When this toy car rears up it rolls on two small rollers at the end of its tail. The tail carries them and shelters the radio aerial.

Coordinates in mm: x from the centre plane, y behind the front axle, z above ground.

- Roller pin: 2 mm, turning freely along x at y 100, z 132.
- Rollers: radius 12.5. Their bosses start at x ±7.1, their rims at x ±9.4.
- Body shell: four screw bosses facing down at z 76.7, at (±17.5, 98) and (±17.5, 110.5), for 2.6 mm screws. Above z 82 an opening between them, 27 wide from y 95 to 114.5, lets the tail through.
- Aerial: a 0.6 mm wire from (-7.5, 101, 74) to (2, 101, 123). It enters from below and should show.
- Load: 90 N sideways on a roller for 10 seconds, and drops from 850 mm.
- Quantity: 200,000 a year.

A visible aerial and hard knocks call for a clear, tough plastic, so the tail is moulded in polycarbonate. It is a hollow tapered box with a 1.6 mm wall, open below, so one long core forms it and the wire slips in from underneath.

The sideways pull bends it most just above the foot: 90 N × 55 mm = 5 N m. The box there is about 27 × 20 mm and sees roughly 5 MPa, which is little for polycarbonate.

Higher up it narrows to 12.4 mm, which leaves 0.9 mm to each roller boss and more than 1 mm to the rims. The tip is rounded about the pin, whose 2.2 mm holes are formed by two slides.

The foot is a 2.7 mm flange reaching 21 mm to each side. It bears up against the shell's bosses. The same pull puts about 140 N on the two screws of one side. They stand 4 mm out from the box, so the foot bends there with 140 N × 4 mm = 0.56 N m, about 22 MPa over its 21 × 2.7 mm section.

The box meets the top of the foot at that very place. Polycarbonate cracks from sharp corners under a blow, so with a sharp corner here the tail couldn't be trusted to survive the drops. A 1 mm radius therefore runs along both sides. It keeps the peak under the pull to about 1.3 × 22 MPa = 29 MPa, half of polycarbonate's yield stress. It reaches 0.9 mm out from the box, and the shell's bosses leave 1.3 mm for it. At the front and rear the foot stands out less than 1 mm and has no screws to bend it, so there the radius fades out.

The model, in CadQuery:

```python
"""Tail."""

import math
import cadquery as cq

ROLLER_Y, ROLLER_Z = 100, 132
DRAFT = 1
FINE_DRAFT = 0.6
RUN = 0.2
SCREW = dict(clear=2.9)
EAR_W = 7
TAIL = [(74, 13.5, 95, 115.3), (104, 12.2, 95.4, 110), (115, 10.2, 95.6, 107.3), (117.5, 8.3, 95.7, 106.7), (ROLLER_Z, 6.2, 95.9, 104.1)]  # z, half width, front, rear
TAIL_WALL, TAIL_SHOULDER, TAIL_FOOT, TAIL_SCREWS = 1.6, 2.2, 2.7, [(17.5, 98), (17.5, 110.5)]  # foot and screws
TAIL_ROOT_R = 1  # between the box's sides and the foot, against cracks
PIN_D = 2


def slope(degrees):
    return math.tan(math.radians(degrees))


def both(points):
    """Points and their mirror images across x = 0."""
    return [(s * x, y) for x, y in points for s in (-1, 1)]


def rectangle(half, front, rear, z, r):
    """A sketch at the height z, centred on x = 0, with corners of radius r."""
    place = cq.Location(cq.Vector(0, (front + rear) / 2, z))
    return cq.Sketch().rect(2 * half, rear - front).vertices().fillet(r).moved(place)


def rod_x(y, z, d, half):
    return cq.Workplane("YZ").moveTo(y, z).circle(d / 2).extrude(half, both=True)


def tail_body(inset=0):
    rows = [
        rectangle(h - inset, a + inset, b - inset, at, 2 - 0.85 * inset if k < len(TAIL) - 1 else 0.3)
        for k, (at, h, a, b) in enumerate(TAIL)
    ]
    z, half, front, rear = TAIL[-1]
    r = (rear - front) / 2 - inset
    tip = (
        cq.Workplane("XY")
        .placeSketch(rectangle(half - inset, front + inset, rear - inset, z, 0.3))
        .extrude(r + 1, taper=DRAFT)
    )
    tip = rod_x(ROLLER_Y, z, 2 * r, half).intersect(tip)
    if not inset:
        wide = half - (r - TAIL_SHOULDER) * slope(DRAFT) + 0.1
        shoulders = (
            cq.Workplane("XY", origin=(0, 0, z - 2 * r))
            .box(2 * wide, 2 * rear, 3 * r + 0.05, centered=(True, False, False))
            .edges("|Y")
            .fillet(TAIL_SHOULDER)
        )
        tip = tip.intersect(shoulders)
    return cq.Workplane("XY").placeSketch(*rows).loft(ruled=True).union(tip)


z, half, front, rear = TAIL[0]
reach, top = TAIL_SCREWS[0][0] + EAR_W / 2, z + TAIL_FOOT

foot = (
    cq.Workplane("XY")
    .placeSketch(rectangle(reach, front - 0.6, rear + 0.4, z, 3))
    .extrude(TAIL_FOOT, taper=FINE_DRAFT)
)
# the root radius runs round a stub that the box then covers; the stub lies further in at the front and rear, where the foot is narrow
stub = (
    cq.Workplane("XY")
    .placeSketch(rectangle(half - 0.2, front + 0.5, rear - 0.7, z, 2))
    .extrude(TAIL_FOOT + TAIL_ROOT_R + 0.1)
)
foot = (
    foot.union(stub)
    .edges(cq.selectors.BoxSelector((-half, front, top - 0.01), (half, rear, top + 0.01)))
    .fillet(TAIL_ROOT_R)
)

screw_holes = (
    cq.Workplane("XY", origin=(0, 0, z))
    .pushPoints(both(TAIL_SCREWS))
    .circle(SCREW["clear"] / 2 + TAIL_FOOT * slope(FINE_DRAFT))
    .extrude(TAIL_FOOT, taper=FINE_DRAFT)
)

result = (
    foot.union(tail_body())
    .cut(tail_body(TAIL_WALL))
    .cut(screw_holes)
    .cut(rod_x(ROLLER_Y, ROLLER_Z, PIN_D + RUN, half))
)
```
